Wet grass comes off the studded left rear wheel of a robotic mower, and people lean on whatever is above it. Design the guard.

Datum: x ahead of the rear axle, y left of the centreline, z above ground.
- The wheel is 220 mm across, centred at x 0, z 110, and spans y 177 to 235. It turns but neither steers nor springs relative to the guard's mount.
- Mount: a flat housing roof at z 190, which ends at y 169 from x −45 to 44. Beyond that its edge slants inboard, through (62, 146) ahead and (−63, 146) behind. Two bosses at (±26, 138) take 3.9 mm thread-forming screws from above.
- A cover stands on the same roof up to y 126, for x −54 to 60. Ahead of that it widens to y 143 at x 74.
- A hand presses down with 100 N at (0, 210).
- Knocks, sun and rain. 30,000 a year.

The hand's load hangs outboard of the housing, so the guard needs a stiff upright more than a thick roof. I make the upright a hollow box, 122 mm long and about 22 mm deep, that stands on the housing's roof just inside its edge. Its front end overhangs the roof's slanted corner by up to 18 mm, but the outer wall still bears from x −50 to 48, on both sides of the hand. The load acts 54 mm outside the box's middle: 5.4 N·m on a section of roughly 4,700 mm³ is about 1.1 MPa.

A 3 mm foot runs inboard to the screws. The upright's outer wall bears 30 mm outboard of them and 42 mm inboard of the load, so they hold 100 × 42 / 30 = 140 N between them. They pull 8 mm inboard of the box, which bends the foot by 1.1 N·m: about 10 MPa on average across its 76 mm. The box's inner wall takes the same bend where the foot joins it, and is only 2.5 mm thick: about 14 MPa. That is twelve times the stress in the upright as a whole, but under half of polypropylene's yield.

The box's outer wall stays 8 mm from the wheel. The roof reaches out to y 230, with its lower edge about 21 mm above the tread, so clumps can pass. Two ribs stiffen it, and its outer edge is bevelled.

Polypropylene bends under knocks instead of cracking. It must be a UV-stabilised grade, because plain polypropylene turns brittle in the sun. Most walls are 2.5 mm, and the mould parts along the stepped lower edge.

CAD program (CadQuery, mm):

```python
"""Left mudguard."""

import math
import cadquery as cq

WALL, SKIN = 3, 2.5  # structural walls, covers
DRAFT, FINE = 1.5, 0.6  # degrees on walls, and on ribs and bosses


def slope(degrees):
    return math.tan(math.radians(degrees))


def oblong(x0, x1, y0, y1, r=0):
    return [(x0, y0, r), (x1, y0, r), (x1, y1, r), (x0, y1, r)]


def outline(corners, inset=0, plane="XY", height=0):
    """A polygon of corners (u, v, radius), drawn in by inset."""
    points = [cq.Vector(c[0], c[1]) for c in corners]
    hand = math.copysign(1, sum(a.cross(b).z for a, b in zip(points, points[1:] + points[:1])))
    turns = []
    for k, here in enumerate(points):
        come, go = (here - points[k - 1]).normalized(), (points[(k + 1) % len(points)] - here).normalized()
        inward = cq.Vector(-come.y - go.y, come.x + go.x) * (hand / (1 + come.dot(go)))
        tip, bend = here + inward * inset, math.atan2(come.cross(go).z, come.dot(go))
        r = corners[k][2] if len(corners[k]) > 2 else 0
        if not r:
            turns.append([tip])
            continue
        r = max(r - inset * math.copysign(1, bend * hand), 0.6)
        back = r * math.tan(abs(bend) / 2)
        turns.append([tip - come * back, tip + (go - come).normalized() * (r / math.cos(bend / 2) - r), tip + go * back])
    start = turns[0][-1]
    sketch = cq.Workplane(plane).workplane(offset=height).moveTo(start.x, start.y)
    for turn in turns[1:] + turns[:1]:
        sketch = sketch.lineTo(turn[0].x, turn[0].y)
        if len(turn) > 1:
            sketch = sketch.threePointArc((turn[1].x, turn[1].y), (turn[2].x, turn[2].y))
    return sketch.close()


def tapered(corners, levels, plane="XY"):
    """A ruled loft of one outline through levels (height, inset)."""
    wires = [outline(corners, inset, plane, h).val() for h, inset in levels]
    return cq.Workplane(obj=cq.Solid.makeLoft(wires, True))


def drafted(corners, wide, narrow, inset=0, draft=DRAFT):
    """An outline extruded with draft, from the height where it is widest."""
    return tapered(corners, [(wide, inset), (narrow, inset + abs(narrow - wide) * slope(draft))])


def along(points):
    """A cross-section (y, z) extruded along the mower."""
    return cq.Workplane("YZ").polyline(points).close().extrude(200, both=True)


def rib(x, y0, y1, tip, root, thick):
    """A drafted rib from y0 to y1, thinnest at its tip."""
    corners = oblong(x - thick / 2, x + thick / 2, y0, y1)
    return tapered(corners, [(tip, 0), (root, -abs(tip - root) * slope(FINE))])


BIG = (8, 3.2, 4.4, 9.5)

ROOF_Z = 190
GUARD_SCREWS = [(-26, 138), (26, 138)]
GUARD, GUARD_TOP, PILLAR_Y = [(-56, 146, 3), (66, 146, 3), (66, 230, 4), (-40, 230, 6), (-56, 219, 6)], 255, 169
GUARD_EDGE = [(-99, 236), (-20, 241), (24, 242, 8), (56, 226), (120, 226)]


def guard_body(d=0):
    side = [(-80, 170), (-80, GUARD_TOP), (34, GUARD_TOP, 12), (90, 230), (90, 170)]
    bevelled = tapered(side, [(-140, d), (d * 0.4 - 223, d), (-233 - d * 0.6, d + 6)], "XZ")  # along its outer edge
    return drafted(GUARD, ROOF_Z - d, 260, d, 1).intersect(bevelled)


def under_guard():
    """All below the mudguard's outer edge, outboard of its pillar."""
    below = outline(GUARD_EDGE + [(120, 120), (-99, 120)], plane="XZ").extrude(300, both=True)
    return below.intersect(along([(PILLAR_Y - 2, 100), (PILLAR_Y, 260), (300, 260), (300, 100)]))


wall = along([(PILLAR_Y - 2.8, ROOF_Z - 5), (PILLAR_Y - 0.94, ROOF_Z - 5), (PILLAR_Y, 260), (PILLAR_Y - 3.7, 260)])
room = guard_body(SKIN).cut(wall)
for x in (-22, 14):
    room = room.cut(rib(x, 140, 240, 244, 260, 1.4))

foot = drafted(oblong(-38, 38, 129, 147.5, 4), ROOF_Z, ROOF_Z + WALL)
screws = (
    cq.Workplane("XY", origin=(0, 0, ROOF_Z - 1))
    .pushPoints(GUARD_SCREWS)
    .circle(BIG[2] / 2)
    .extrude(5)
)

result = guard_body().cut(room).union(foot).cut(under_guard()).cut(screws)
```
